Please design the closure for the motor end of a stern thruster: dry inside, 1.0 MPa of sea water outside, with the cable's socket facing square to the axis. An angled plug then turns the cable outward, parallel to the axis.

Datum is the can's end face; outward is positive.

- Can: 31.75 outside, sealing bore 28.5 with a lead-in.
- Motor: its two solder tabs, 5 mm either side of the axis, end 5.5 inside the can. Their leads need a turn of slack.
- Clamp plate: bore 29, rim 33, lying from 3.6 to 5.12. It presses on the part through an O-ring of 29 × 2, squeezed to 1.6.
- Cable socket: M6 stem 12 long, flange 10 mm across with a face seal.

The plug must come off without disturbing the clamp. Two thrusters per vehicle use it, so 200 a year.

The socket's place decides most of this shape. It has to sit beyond the clamp plate, so a flat begins at 5.3, just past the plate's outer face at 5.12. The M6 thread follows at 10.6. The 10 mm flange then fits within the 16 mm that the part stands out of the can.

I turn it from acetal, which seals well, doesn't corrode and insulates the leads. A spigot goes 5 mm into the can with one 1.5 mm O-ring. A 33 mm flange, 2 thick, stops on the can's end. Water pushes it there with 1.0 × π/4 × 28.5² = 640 N, about 6 MPa on the can's rim. Its outer side is the shoulder for the cushion ring.

A 20 mm pocket clears the tabs and stores the slack. From it a 10 mm well, 4.5 off centre, leads down to the socket. The offset leaves 12 mm of wall on the socket's side, the full length of its stem. The well's floor is 2 mm thick and sees about 5 MPa. The outer edge is rounded to 3 mm.

The part in build123d (millimetres):

```python
"""Stern nose cap. The socket is screwed into a flat on its side, and its leads rise through a well to the motor.
z = 0 is the can's end face, and +z runs into the can: the brief's outward sizes are negative here."""

from math import cos, radians, sin
from build123d import *

M6 = 6
GLAND = {1: (0.8, 1.35), 1.5: (1.2, 2), 2: (1.6, 2.65)}  # O-ring cord: depth and width of its groove, for a squeeze of 20%
SPIGOT_PLAY = 0.08
LEAD_IN = 0.4
PILOT_D = 28.8
PLATE_D = 33
CAN_SEAT = 28.5
POD_SPIGOT, POD_CORD = 5, 1.5
NOSE_SEAL_Z = 2.2
NOSE_SHOULDER, NOSE_END, NOSE_EDGE = -2, -16, 3  # the nose cap's sizes run from the can's end
NOSE_POCKET, NOSE_FLOOR, NOSE_WELL_D, NOSE_WELL_X, NOSE_WELL_FLOOR = 20, -5, 10, -4.5, -14
NOSE_FLAT, NOSE_FLAT_TOP, NOSE_PORT_Z = 12.5, -5.3, -10.6
DOWN = (Align.CENTER, Align.CENTER, Align.MAX)


def polar(r, angle):
    return r * cos(radians(angle)), r * sin(radians(angle))


def facing(at, z_dir, x_dir=None):
    return Plane(at, x_dir=x_dir, z_dir=z_dir).location


def radial(r, angle, z=0):
    """A place at radius r about z that looks outward."""
    return facing((*polar(r, angle), z), (*polar(1, angle), 0), (0, 0, 1))


def half_section(*points, rounds=()):
    """The (radius, z) outline of a turned piece; rounds: (corner, radius)."""
    with BuildSketch() as outline:
        Polygon(*points, align=None)
        for corner, radius in rounds:
            fillet(outline.vertices().sort_by_distance(corner)[0], radius)
    return Plane.XZ * outline.sketch


def drilled(d, depth):
    Cylinder(d / 2, depth, align=DOWN, mode=Mode.SUBTRACT)


def seal_groove(bore, cord, z):
    """The section of an O-ring groove in a spigot."""
    depth, width = GLAND[cord]
    return half_section((bore / 2 - depth, z - width / 2), (bore / 2, z - width / 2), (bore / 2, z + width / 2), (bore / 2 - depth, z + width / 2))


def spigot_end(bore, z, way):
    """Two corners: the end of a spigot at z with its lead-in; the spigot goes on toward way."""
    r = (bore - SPIGOT_PLAY) / 2
    return [(r - LEAD_IN, z), (r, z + way * 2 * LEAD_IN)][::way]


with BuildPart() as cap:
    revolve(half_section((0, NOSE_END), (PILOT_D / 2, NOSE_END), (PILOT_D / 2, NOSE_SHOULDER), (PLATE_D / 2, NOSE_SHOULDER), (PLATE_D / 2, 0), ((CAN_SEAT - SPIGOT_PLAY) / 2, 0),
                         *spigot_end(CAN_SEAT, POD_SPIGOT, -1), (NOSE_POCKET / 2, POD_SPIGOT), (NOSE_POCKET / 2, NOSE_FLOOR), (0, NOSE_FLOOR), rounds=[((PILOT_D / 2, NOSE_END), NOSE_EDGE)]))
    revolve(seal_groove(CAN_SEAT, POD_CORD, NOSE_SEAL_Z), mode=Mode.SUBTRACT)
    with Locations((NOSE_WELL_X, 0, NOSE_FLOOR)):
        drilled(NOSE_WELL_D, NOSE_FLOOR - NOSE_WELL_FLOOR)
    with Locations((NOSE_FLAT, 0, NOSE_FLAT_TOP)):
        Box(PILOT_D, PILOT_D, -NOSE_END, align=(Align.MIN, Align.CENTER, Align.MAX), mode=Mode.SUBTRACT)
    with Locations(radial(NOSE_FLAT, 0, NOSE_PORT_Z)):
        drilled(M6, NOSE_FLAT - NOSE_WELL_X)

result = cap.part
```
